A robot's hollow arm reaches past a car's bumper to a steered twin wheel, and this is the arm's side toward the car. With x from the robot's back and z from the floor, it joins an upright wall at x = 485 between z = 318 and 875. The top plate's underside is level at 875 as far as x = 500, then falls at 11 degrees, and from x = 2,570 at 24.5 degrees; the nose ends at x = 2,850. The wheels, 320 mm in diameter and 260 over the pair, turn fully about a vertical axis at x = 2,400, 142 mm from the plate's middle. They press upward with 16 kN. A scanner hangs below the arm near x = 818, and a distance sensor with a 20 mm body and two M5 screws, 58 mm apart, looks out at (918, 677). The arm is 290 mm wide. The yearly need is 80.

The plate is the web of a box beam that is bent by the wheel's push. It is 6 mm S355, laser-cut in one length from wall to nose, so the only joint across the bending is its weld to the wall.

It is deepest at the wall, where the moment is greatest. The belly steps up to z = 488 between x = 972 and 1,350, and then falls again toward the wheel. At x = 1,350 the box is only about 220 mm deep; there 16 kN × 1.05 m = 17 kN m gives roughly 45 MPa, with 5 mm plates above and below.

A round arch of 410 mm diameter, centred at z = 140, lets the wheels swing through the plate's plane. A 22 mm hole takes the sensor's body, and two tapped M5 holes in line with the arm's slope hold it.

The model, in CadQuery:

```python
"""Inner side, drawn flat: x runs from the robot's back, y is the height above the floor, and the plate's middle is z = 0."""

import math
import cadquery as cq

ARM_W, SIDE_T, SKIN_T, SKIN_R = 290, 6, 5, 10
DECK_Z = 880
DECK_X = 14
SILL_Z = 318
KNEE_X, ARM_SLOPE, BROW_X, NOSE_X = 500, 11, 2570, 2850
TIP_WHEEL = (2400, ARM_W / 2)
ARCH_R, ARCH_Z, CHIN_Z = 205, 140, 125


def arm_z(x):
    return DECK_Z - (x - KNEE_X) * math.tan(math.radians(ARM_SLOPE))


def about(at, points, angle=0):
    c, s = math.cos(math.radians(angle)), math.sin(math.radians(angle))
    return [(at[0] + u * c - v * s, at[1] + u * s + v * c) for u, v in points]


ARM_TOP = [(DECK_X, DECK_Z), (KNEE_X, DECK_Z), (BROW_X, arm_z(BROW_X)), (NOSE_X, 350), (NOSE_X, 285)]
ARM_CHIN = [(2805, 268), (2755, CHIN_Z)]
ARM_BELLY = [(945, SILL_Z), (972, 488), (1350, 488), (2035, 355), (2110, CHIN_Z)]
SONARS = [(918, 677), (2630, 385)]
SONAR_HOLES = [(-29, 0), (29, 0)]
WALL_X, WALL_T = 475, 10
WALL_FACE, FRAME_TOP = WALL_X + WALL_T, DECK_Z - SKIN_T


def shifted(path, by):
    """The path moved to its right-hand side."""
    normals = [cq.Vector(b[1] - a[1], a[0] - b[0], 0).normalized() for a, b in zip(path, path[1:])]
    mitres = [(m + n) * (1 / (1 + m.dot(n))) for m, n in zip([normals[0], *normals], [*normals, normals[-1]])]
    return [(p[0] + by * m.x, p[1] + by * m.y) for p, m in zip(path, mitres)]


top = shifted(ARM_TOP, SKIN_T)[1:]
side = (
    cq.Workplane("XY")
    .polyline([(WALL_FACE, FRAME_TOP), *top, *ARM_CHIN, *ARM_BELLY[::-1], (WALL_FACE, SILL_Z)])
    .close()
    .extrude(SIDE_T / 2, both=True)
)

corners = [(p, SKIN_R) for p in top[:-1]]
corners += [(ARM_CHIN[1], 10), (ARM_BELLY[0], 15)]
corners += [(p, 10) for p in ARM_BELLY[1:4]]
for (u, v), radius in corners:
    side = side.edges("|Z").edges(cq.selectors.NearestToPointSelector((u, v, 0))).fillet(radius)

result = (
    side.faces(">Z")
    .workplane(origin=(0, 0, 0))
    .pushPoints([(TIP_WHEEL[0], ARCH_Z)])
    .hole(2 * ARCH_R)
    .pushPoints(SONARS[:1])
    .hole(22)
    .pushPoints(about(SONARS[0], SONAR_HOLES, -ARM_SLOPE))
    .hole(5)
)
```
